The load deck of a pallet carrier is skinned in lengths. This is the rear one. Datum: the middle of the seam to the next length, on the deck's top; the panel runs toward -y.

- Seam profile to match: flat to x = ±775, then down 50 mm to x = ±850, then 50 mm straight down.
- A sloping nose plate meets the flat top at y = -635; the sides go on to y = -760.
- Box-section ribs, 50 mm wide, lie below at y = 0 and -590, with stringers between them at x = 0 and ±565.
- A pallet clamp stands on top at x = 425, backed by a 10 mm plate below. It needs M8 screws at x = 412.5 and 437.5, y = -94 and -132; a 16 mm rod at y = -167, whose 22 mm eye is fitted from below; and a 9.4 mm cable nose at y = -201.

It is walked on and rained on. Our brake bends 1.25 m. 50 a year.

Ribs and stringers carry the load, so the skin only has to bear feet between them and keep its shape while it is welded. Mild steel S235 of 3 mm does both and can be ground flush at the seam without going thin.

One sheet makes the top, both bevels and both sides. Four bends do it: about 34° at each edge of the flat and 56° at each side. The longest runs 760 mm, well inside the brake. Folding puts the long edges in solid metal instead of weld, where water would start rust.

The flat stops at 635 mm and the sides at 760, so the bevels end on a slant that meets the nose plate.

The holes are laser-cut with the outline: 9 mm for the M8 screws, 26 for the rod and its eye, 10 for the cable nose. The clamp's pull goes into the plate below, so the sheet needs no thread. Open edges are brushed to 0.3 mm so that the paint holds.

The part in CadQuery (millimetres):

```python
"""Rear deck end."""

import math
import cadquery as cq

HALF_W, HALF_L, CORNER = 850, 1370, 50
EDGE_BREAK = 0.3  # brushed on the open edges of what is too large to tumble
DECK_BOTTOM = 790
DECK_EDGE = 840
DECK_TOP = 890
DECK_T = 3
DECK_FLAT_X, DECK_FLAT_Y = 775, 1195
DECK_SEAM = 560  # three lengths that fit the brake, welded and ground flush
CLAMP_XS, CLAMP_Y = (485, 425), 672  # front, rear
CLAMP_BACK = -82
CLAMP_PIVOT = 108
CASSETTE = (48, 14, 25)
CRANK = 45
CRANK_SHUT = 120
LINK = 33
LINK_DROP = 5
CRANK_PIN = (CRANK * math.cos(math.radians(CRANK_SHUT)), CLAMP_PIVOT + CRANK * math.sin(math.radians(CRANK_SHUT)))
SLIDER = (CRANK_PIN[0] - LINK * math.cos(math.radians(LINK_DROP)), CRANK_PIN[1] - LINK * math.sin(math.radians(LINK_DROP)))
FOOT_SCREWS = [(x, y) for x in (-12.5, 12.5) for y in (-20, 18)]
CLAMP_HOLES = [(26, [(0, SLIDER[0])]), (9, FOOT_SCREWS), (10, [(0, CLAMP_BACK - CASSETTE[1] / 2)])]


def polygon_face(points):
    return cq.Face.makeFromWires(cq.Wire.makePolygon(points, close=True))


def folded(plane, path, t):
    """Bent sheet, t thick to the left of path. Each corner is (u, v, from, to): its place in the plane and its reach along the normal."""
    at = [plane.toWorldCoords(p[:2]) for p in path]
    n = plane.zDir
    ways = [(b - a).normalized() for a, b in zip(at, at[1:])]
    turns = [0, *(math.atan2(a.cross(b).dot(n), a.dot(b)) for a, b in zip(ways, ways[1:])), 0]
    arcs = [t + t * (turn > 0) for turn in turns]
    backs = [r * math.tan(abs(turn) / 2) for r, turn in zip(arcs, turns)]
    sheet = cq.Workplane("XY")
    for k, way in enumerate(ways):
        a, b, left = at[k] + way * backs[k], at[k + 1] - way * backs[k + 1], n.cross(way)
        edge = [b + n * path[k + 1][2], b + n * path[k + 1][3]]
        flat = polygon_face([a + n * path[k][3], a + n * path[k][2], *edge])
        sheet = sheet.union(cq.Workplane(obj=cq.Solid.extrudeLinear(flat, left * t)))
        turn = turns[k + 1]
        if abs(turn) > 1e-6:
            side = math.copysign(1, turn)
            centre = b + left * (side * arcs[k + 1])
            end = polygon_face([*edge, edge[1] + left * t, edge[0] + left * t])
            bend = cq.Solid.revolve(end, math.degrees(abs(turn)), centre, centre + n * side)
            sheet = sheet.union(cq.Workplane(obj=bend))
    return sheet


def cut_edges(sheet, t):
    """The edges of a sheet's cut faces that run along its two sides."""
    across = lambda edge: abs(edge.Length() - t) < 1e-3
    return [edge for face in sheet.faces().vals() if any(map(across, face.Edges())) for edge in face.Edges() if not across(edge)]


def break_edges(sheet, t, size, welded):
    """An edge in the root of a corner weld stays as it is cut; welded tells it by its middle."""
    return sheet.newObject([edge for edge in cut_edges(sheet, t) if not welded(edge.Center())]).chamfer(size)


def deck_panel(start, flat_end, edge_end):
    section = [(HALF_W, DECK_BOTTOM, edge_end), (HALF_W, DECK_EDGE, edge_end), (DECK_FLAT_X, DECK_TOP, flat_end)]
    section += [(-x, z, end) for x, z, end in section[::-1]]
    return folded(cq.Plane.named("XZ"), [(x, z - DECK_TOP, start, end) for x, z, end in section], DECK_T)


clamp_x = CLAMP_XS[1]

flange = HALF_L - CORNER - DECK_SEAM
panel = deck_panel(0, DECK_FLAT_Y - DECK_SEAM, flange)
panel = break_edges(panel, DECK_T, EDGE_BREAK, welded=lambda at: at.y < DECK_T - flange and abs(at.x) < HALF_W - DECK_T / 2)
for d, at in CLAMP_HOLES:
    panel = panel.cut(cq.Workplane("XY", origin=(clamp_x, DECK_SEAM - CLAMP_Y, 0)).pushPoints(at).circle(d / 2).extrude(-DECK_T))

result = panel
```
